- Front half of a cover for the feed end of a 380 V busway rail. A back half meets it on the rail's centre plane, after wiring.
- Datum, mm: rail's end, underside, centre plane.
- Rail 44 × 56, corners R3. Lips below hang 6 and reach 13.5 from centre. A 3.8 hole pierces the 2 mm side, 7 inboard, 7 up.
- Hold lengthwise: three strips on edge, inner faces 16.25 from centre, heights 41, 27.5, 14; earth strip flat, centred, at 50.25. All are 6.3 × 1.5 and end 12.5 out.
- Lugs on their outer faces: 7 eye, 3.6 neck, 5.6 barrel from 15.3 to 22.3 out.
- A 17 mm cable enters by an M32 gland facing the rail.
- Stop a sliding carrier at 0.7 out; it is 10 wide and reaches 4 below the rail. 10 N falls on this half.
- Indoors, 35 °C. Moulds without side cores; 20,000 a year.

Live terminals need a flame-retardant shell that closes after wiring. This half is injection moulded in ABS V0 with 1.8 mm walls. Everything opens toward the split, even its half of the 32.3 mm gland hole, so the mould needs no side cores.

A collar laps 15.5 mm over the rail. Beyond it the shell swells to 33 mm from centre, because the lug barrels reach 23.35 mm, outside the rail's 22. The end wall stands 40 mm past the barrels, so the cores have room to spread.

A comb sits between strip ends and barrels. Its side notches, about 4.6 mm high, pass the 3.6 mm necks but catch the strips and barrels, so the strips cannot slide out either way. Barriers stand in the 6.5 mm gaps between side lugs.

The floor's edge stops the carrier. A 3.55 mm peg passes the push to the rail: 10 / 9.9 = 1.0 MPa in shear. A hard knock is still to be tested.

The part in CadQuery (millimetres):

```python
"""Cover front.

x = 0 is the cover's middle, 25 mm out from the rail's end, and +x points to the gland; y = 0 is the centre plane, z = 0 the rail's underside.
COVER_X, PEG_X and STOP_X are measured from the rail's other end.
"""

import math

import cadquery as cq

CORE_DRAFT = 0.6
RAIL_L, RAIL_W, RAIL_H, RAIL_R, RAIL_WALL = 151, 44, 56, 3, 2  # the far end lies in the cover's collar
LIP_DROP = 6
LIP_REACH = 13.5
CLAW_PLAY = 0.3
STRIP_T = 1.5
STRIP_DEPTH = 5.75
LEVELS = (41, 27.5, 14)
TAB = 12.5
STRIP_Y = RAIL_W / 2 - STRIP_DEPTH
STRIP_Z = RAIL_H - STRIP_DEPTH
LUG_T = 1
COVER_X, COVER_L, COVER_WALL, COVER_PLAY, SIDE_PLAY = 176, 81, 1.8, 0.45, 0.2
BULGE_L, BULGE_Y, BULGE_TOP, SHOULDER_R, BELLY_R, BULGE_EDGE = 50, 33, 71, 22, 12, 4.5
EAR_T, EAR_R, EAR_X, EAR_Z, EAR_PAD_D, EAR_PAD_H, M3_HOLE = 2.5, 9, 33, 64.5, 8, 0.8, 3.4
PEG_X, PEG_Z, PEG_HOLE, PEG_PLAY = 144, 7, 3.8, 0.25  # pegs in the housing's sides take the tap-off's knock
LOW_EAR_Z, LOW_EAR_R = -7.5, 5.5  # a third screw shuts the lower seam
EARS = [(-EAR_X, EAR_Z), (EAR_X, EAR_Z), (EAR_X, LOW_EAR_Z)]
STOP_X = RAIL_L + 0.7  # edge of the floor, clear of the housing's sawn end
COMB_X, COMB_T, COMB_NOTCH, COMB_PLAY = RAIL_L + TAB + 1.3 - COVER_X, 1.4, 5, 0.5  # a comb between strip ends and lug barrels anchors the strips
BARRIER_X, BARRIER_L, BARRIER_T, BARRIER_Y = COMB_X - 4.3, 17, 1.2, 6  # barriers between the poles
HALF_PITCH = (LEVELS[0] - LEVELS[1]) / 2
BARRIERS = [LEVELS[2] - HALF_PITCH, *[z + HALF_PITCH for z in LEVELS], STRIP_Z + 9]
END_RECESS, GLAND_HOLE = 1.5, 32.3  # end wall with a hole for an M32 gland, which grips a 7 x 6 mm2 cable


def cover_bulge(inset):
    low, high = -COVER_PLAY - COVER_WALL + inset, BULGE_TOP - inset
    return (
        cq.Workplane("XZ")
        .center(0, (low + high) / 2)
        .rect(BULGE_L - 2 * inset, high - low)
        .extrude(BULGE_Y - inset, taper=CORE_DRAFT)
        .faces("<Y").edges(">Z").fillet(SHOULDER_R - inset)
        .faces("<Y").edges("<Z").fillet(BELLY_R - inset)
        .faces("<X or >X").edges("not >Y").fillet(BULGE_EDGE - inset)
    )


def cover_collar(inset, start, end):
    proud = COVER_WALL - inset
    return (
        cq.Workplane("XZ")
        .center((start + end) / 2, RAIL_H / 2)
        .rect(end - start, RAIL_H + 2 * (COVER_PLAY + proud))
        .extrude(RAIL_W / 2 + SIDE_PLAY + proud, taper=CORE_DRAFT)
        .faces("<Y").edges("|X").fillet(RAIL_R + proud)
    )


def cover_notch():
    """The floor clears the slot's lips; the notch's end stops the tap-off."""
    return (
        cq.Workplane("XZ")
        .center(STOP_X - COVER_X - COVER_L / 2, 0)
        .rect(COVER_L, 2 * LIP_DROP)
        .extrude(LIP_REACH + COVER_PLAY, taper=CORE_DRAFT)
    )


def cover_comb():
    lug_top = STRIP_T + LUG_T + COMB_PLAY
    spread = 2 * BULGE_Y * math.tan(math.radians(CORE_DRAFT))  # comb and barriers thicken to the front
    comb = (
        cq.Workplane("ZX", origin=(COMB_X, -BULGE_Y, (BULGE_TOP - LIP_DROP) / 2))
        .rect(BULGE_TOP + LIP_DROP + spread, COMB_T + spread)
        .extrude(BULGE_Y, taper=CORE_DRAFT)
    )
    for top, height, depth in [(LEVELS[0] + HALF_PITCH, RAIL_H, STRIP_Y - CLAW_PLAY), (STRIP_Z + lug_top, RAIL_H, COMB_NOTCH / 2),
                               *[(z + COMB_NOTCH / 2, COMB_NOTCH, STRIP_Y + lug_top) for z in LEVELS]]:
        # the middle is open, and notches pass the lugs' necks
        comb = comb.cut(
            cq.Workplane("XZ")
            .center(COMB_X, top - height / 2)
            .rect(BARRIER_L, height)
            .extrude(depth, taper=CORE_DRAFT)
        )
    barriers = (
        cq.Workplane("ZX", origin=(0, -BARRIER_Y - BULGE_Y, 0))
        .pushPoints([(z, BARRIER_X) for z in BARRIERS])
        .rect(BARRIER_T + spread, BARRIER_L + spread)
        .extrude(BULGE_Y, taper=CORE_DRAFT)
    )
    return comb.union(barriers).intersect(cover_bulge(COVER_WALL / 4))


end = COVER_L / 2
ears = (
    cq.Workplane("XZ")
    .center(0, (RAIL_H + BULGE_TOP) / 2)
    .placeSketch(cq.Sketch().rect(COVER_L, BULGE_TOP - RAIL_H).vertices(">Y").fillet(EAR_R))
    .extrude(EAR_T, taper=CORE_DRAFT)
)
low_ear = (
    cq.Workplane("XZ")
    .center(EAR_X, LOW_EAR_Z + LOW_EAR_R)
    .placeSketch(cq.Sketch().rect(2 * LOW_EAR_R, 4 * LOW_EAR_R).vertices().fillet(EAR_PAD_D / 2))
    .extrude(EAR_T, taper=CORE_DRAFT)
)
pads = (
    cq.Workplane("XZ", origin=(0, -EAR_T, 0))
    .pushPoints(EARS)
    .circle(EAR_PAD_D / 2)
    .extrude(EAR_PAD_H)
)
gland = cq.Workplane("YZ").center(0, RAIL_H / 2).circle(GLAND_HOLE / 2).extrude(end)
peg = (
    cq.Workplane("ZX", origin=(PEG_X - COVER_X, -RAIL_W / 2 - SIDE_PLAY, PEG_Z))
    .circle((PEG_HOLE - PEG_PLAY) / 2)
    .extrude(RAIL_WALL + SIDE_PLAY)
)

cover = (
    cover_collar(0, -end, end)
    .union(ears)
    .union(low_ear)
    .union(cover_bulge(0))
    .union(pads)
    .cut(cover_bulge(COVER_WALL))
    .cut(cover_collar(COVER_WALL, -COVER_L, end - END_RECESS - COVER_WALL))
    .cut(cover_collar(COVER_WALL, end - END_RECESS, COVER_L))
    .cut(cover_notch())
    .union(cover_comb())
    .copyWorkplane(cq.Workplane("XZ", origin=(0, -EAR_T - EAR_PAD_H, 0)))
    .pushPoints(EARS)
    .hole(M3_HOLE)
    .cut(gland)
    .union(peg)
)

result = cover
```
